A power cable reel is carried on one side only, and this piece joins it to its drive. Taking the axis as datum: the drive's flange is 290 mm across, with eight M12 threads on a 240 mm circle, and a 180 mm slip ring passes through the middle. A drum of 950 mm outside diameter is welded to the outer face; cable lies on it up to 1,240 mm. Cable and the rest of the reel weigh 550 kg, centred 210 mm from the flange. Twelve 25 mm spokes are welded to the drive's side from 465 mm outward. On the drum's side, two cable clamps need pairs of M8 threads at x = −210 and −300, y = ±38. A temperature switch on the drive's side takes M6 threads at (±35, 510). The reel works outdoors; make 25 a year.

The overhanging reel bends this disc with 550 × 9.81 × 0.21 = 1.1 kNm. The hardest-pulled M12 screw then carries 4 × 1,130,000 / (8 × 240) = 2.4 kN, which is light. I make the disc 15 mm thick, because the whole reel hangs on it.

It is mild steel plate, laser cut to 1,100 mm, so it stands 75 mm outside the drum, guides the lower layers of cable and gives each spoke 85 mm to be welded on. Eight 13.5 mm holes take the drive's screws. They let the disc drop by 0.75 mm, and a 181 mm bore would leave only 0.5 mm round the slip ring, so the reel could come to rest on it. The bore is therefore 183 mm; 0.75 mm then stays clear at worst. The threads for clamps and switch are tapped straight into the plate, which saves welded nuts. The disc stays flat, with no hub or ribs, and is painted with the reel. The power cable rubs past its rim and the mouths of the M6 holes, which could cut the sheath if they were left sharp. On the drum's side these edges are therefore broken by 0.3 mm at 45 degrees before painting.

The part in build123d (millimetres):

```python
"""Inner reel disc."""

import math
from build123d import *

SIDES = (-1, 1)
CUT = Mode.SUBTRACT


def sin(degrees):
    return math.sin(math.radians(degrees))


def cos(degrees):
    return math.cos(math.radians(degrees))


def grid(u, v, centre=(0, 0)):
    """Four points u by v apart, or two if one of these is 0."""
    return sorted({(centre[0] + a * u / 2, centre[1] + b * v / 2) for a in SIDES for b in SIDES})


def pitch_circle(d, count, centre=(0, 0)):
    return [(centre[0] + d / 2 * cos(360 * (k + 0.5) / count), centre[1] + d / 2 * sin(360 * (k + 0.5) / count)) for k in range(count)]


CLEAR = {3: 3.2, 5: 5.5, 6: 6.6, 8: 9, 10: 11, 12: 13.5, 16: 17.5, 20: 22, 24: 26}
CLEAT_BOLTS = grid(0, 76)
SWITCH_BOLTS = grid(70, 0)
DISC_D = 1100
INNER_DISC_T = 15  # the whole reel hangs on this disc
REEL_BOLTS = pitch_circle(240, 8)
SLIP_RING_D = 180
REEL_CLEAT_R = (210, 300)
DRUM_SWITCH_AT = (0, 510)  # beside the innermost layer
EDGE_BREAK = 0.3  # at 45 degrees, where the power cable rubs


def disc(d, bore=0):
    with BuildSketch() as s:
        Circle(d / 2)
        if bore:
            Circle(bore / 2, mode=CUT)
    return s.sketch


def pierce(plane, points, d):
    """Holes right through, square to the plane."""
    with Locations(*[plane.location * Pos(*p) for p in points]):
        Hole(d / 2)


with BuildPart() as p:
    extrude(disc(DISC_D, SLIP_RING_D + 3), INNER_DISC_T)  # clear of the slip ring when the disc drops on its screws
    pierce(Plane.XY, REEL_BOLTS, CLEAR[12])
    pierce(Plane.XY, [(u, DRUM_SWITCH_AT[1]) for u, _ in SWITCH_BOLTS], 6)
    pierce(Plane.XY, [(u - radius, v) for radius in REEL_CLEAT_R for u, v in CLEAT_BOLTS], 8)
    edges = p.faces().sort_by(Axis.Z)[-1].edges().sort_by(SortBy.RADIUS)  # on the drum's side
    chamfer([*edges[:2], edges[-1]], EDGE_BREAK)  # the two M6 holes and the rim

result = p.part
```
